- Joins a belt pulley to the wave generator of a small reducer; both driven axes of a robot's wrist use it. Eight a year.
- Datum: inner end of the first bearing, z = 0, z toward the pulley.
- Wave generator: bore 3, from z = -8.3 to -1.2, held by two M2 set screws at 90°.
- Two bearings side by side, 6 x 12 x 4, from z = 0 to 8. Only their inner rings may be touched.
- Pulley: D bore 6 with a flat 0.5 deep. It bears on the second ring at z = 8, and has a recess at z = 11.5 for an M3 screw head that clamps pulley and bearings together.
- Torque: about 0.08 N m at peak, both ways, at up to 2,600 rpm.
- Greased and shielded.

The 3 mm end is the weak place: 0.08 N m there makes 15 MPa in shear. Set screws also bite into it, so I use 303 stainless steel, turned in collets.

The end is 2.99 across. An 8 mm collar fills the gap to the wave generator's hub, then steps down to 7.5, which touches only the bearing's inner ring. From there the shaft is 6 mm, held to h6, for both bearings and the pulley.

The flat starts at z = 7.5, half a millimetre under the second bearing. If it began at the bearing's edge, the pulley could catch on the flat's end and not reach the ring. The shaft ends at 11.2, 0.3 short of the pulley's recess, so the M3 screw pulls on the pulley. Its thread is 7 deep and leaves 1 mm of wall beside the flat.

The model, in build123d:

```python
"""Wrist input shaft. z = 0 is the wave generator's inner end, 8.3 below the inner end of the first bearing."""

import math
from collections import namedtuple
from build123d import *

PITCH = {1.6: 0.35, 2: 0.4, 2.5: 0.45, 3: 0.5, 4: 0.7, 5: 0.8, 6: 1, 8: 1.25, 12: 1.75}
SNUG = 0.01  # play of the shaft's end in the wave generator's bore
Gear = namedtuple("Gear", "size od w pcd m screws pd boss boss_t bore boss_pcd boss_m cup proud hub shaft set_m torque grams")
GEAR8 = Gear(8, 30, 4, 25.5, 2, 6, 20.32, 12.5, 1.7, 5, 9, 2, 15, 3.1, 8.3, 3, 2, (1.8, 2.3, 3.3), (13, 5.1, 7.8))
Motor = namedtuple("Motor", "name d can encoder boss shaft out m pcd holes rating grams")
SMALL = Motor("Small", 22, 34, 4, 7, 3, 9.5, 2, 17, (90, 270), "24 V, 17.5 W, 0.015 N m, 11000 rpm", 70)
Bearing = namedtuple("Bearing", "name d od w rim_d rim_t", defaults=(0, 0))
B6705 = Bearing("6705", 25, 32, 4)
F6702 = Bearing("F6702", 15, 21, 4, 23, 0.8)
MF126 = Bearing("MF126", 6, 12, 4, 13.6, 0.8)
PAIR = 2 * MF126.w
Stage = namedtuple("Stage", "name pitch width small large teeth motor bearing span", defaults=(MF126, PAIR))
WRIST_BELT = Stage("Wrist", 2, 4, 16, 40, 60, SMALL)
COLLAR, PULLEY_GAP, PULLEY_SINK, FLAT, SHAFT_THREAD = 1.2, 0.3, 1.8, 0.5, 7
FLAT_UNDER = 0.5  # the flat runs on under the outer bearing, so that the pulley lands on its ring
Yoke = namedtuple("Yoke", "name gear stage half cheek seat barrel front rear outline m screw dowel cover")
WRIST_JOINT = Yoke("Wrist", GEAR8, WRIST_BELT, 19.5, 3, 7, 35, F6702, B6705, ((0, 0, 17.5), (50, -9, 4), (50, 9, 4)), 2.5, (49.5, 8), (43.5, 9), 8.5)
CENTRE = [(0, 0)]
LOW = (Align.CENTER, Align.CENTER, Align.MIN)


def stud(d, z0, z1, spots=CENTRE, plane=Plane.XY, mode=Mode.ADD):
    with Locations(*[plane.location * Pos(x, y, min(z0, z1)) for x, y in spots]):
        Cylinder(d / 2, abs(z1 - z0), align=LOW, mode=mode)


def drill(d, z0, z1, spots=CENTRE, plane=Plane.XY):
    stud(d, z0, z1, spots, plane, Mode.SUBTRACT)


def tap(m, z, depth, spots=CENTRE, plane=Plane.XY):
    """A blind thread from z, and its core hole two pitches further."""
    drill(m, z, z + depth, spots, plane)
    drill(m - PITCH[m], z + depth, z + depth + math.copysign(2 * PITCH[m], depth), spots, plane)


def block(xs, ys, zs, mode=Mode.ADD):
    with Locations((sum(xs) / 2, sum(ys) / 2, sum(zs) / 2)):
        Box(*(abs(b - a) for a, b in (xs, ys, zs)), mode=mode)


def turned(*corners, mode=Mode.ADD, plane=Plane.XY):
    """Revolves corners (diameter, z) about Z; a third size chamfers that corner."""
    points, outline = [Vector(c[0] / 2, c[1]) for c in corners], []
    for k, (c, p) in enumerate(zip(corners, points)):
        outline += [p + (q - p).normalized() * c[2] for q in (points[k - 1], points[(k + 1) % len(points)])] if len(c) > 2 else [p]
    with BuildSketch(Plane(plane.origin, x_dir=plane.x_dir, z_dir=-plane.y_dir)) as section:
        Polygon(*[(p.X, p.Y) for p in outline], align=None)
    revolve(section.sketch, Axis(plane.origin, plane.z_dir), mode=mode)


def shoulder_d(b):
    """A shaft's shoulder that touches the inner ring only."""
    return round(b.d + (b.od - b.d) / 4, 1)


def input_z(joint):
    """Where the input bearings begin, above the wave generator's inner end."""
    if isinstance(joint, Yoke):
        return joint.half + joint.cheek + joint.stage.bearing.rim_t - joint.stage.span - joint.seat
    return joint.gear.w + joint.gear.proud + COLLAR


joint = WRIST_JOINT

g, z = joint.gear, input_z(joint)
hub, collar, step = g.w + g.proud, max(g.shaft + 2, 8), shoulder_d(MF126)
end = z + joint.stage.span + PULLEY_GAP + joint.stage.width + 1 - PULLEY_SINK - 0.3
with BuildPart() as shaft:
    turned((0, 0.3), (g.shaft - SNUG, 0.3, 0.3), (g.shaft - SNUG, hub), (collar, hub), (collar, z - 0.4), (step, z - 0.4), (step, z), (MF126.d, z), (MF126.d, end, 0.3), (0, end))
    block((MF126.d / 2 - FLAT, MF126.d), (-MF126.d, MF126.d), (z + joint.stage.span - FLAT_UNDER, end), Mode.SUBTRACT)
    tap(3, end, -SHAFT_THREAD)

result = shaft.part
```
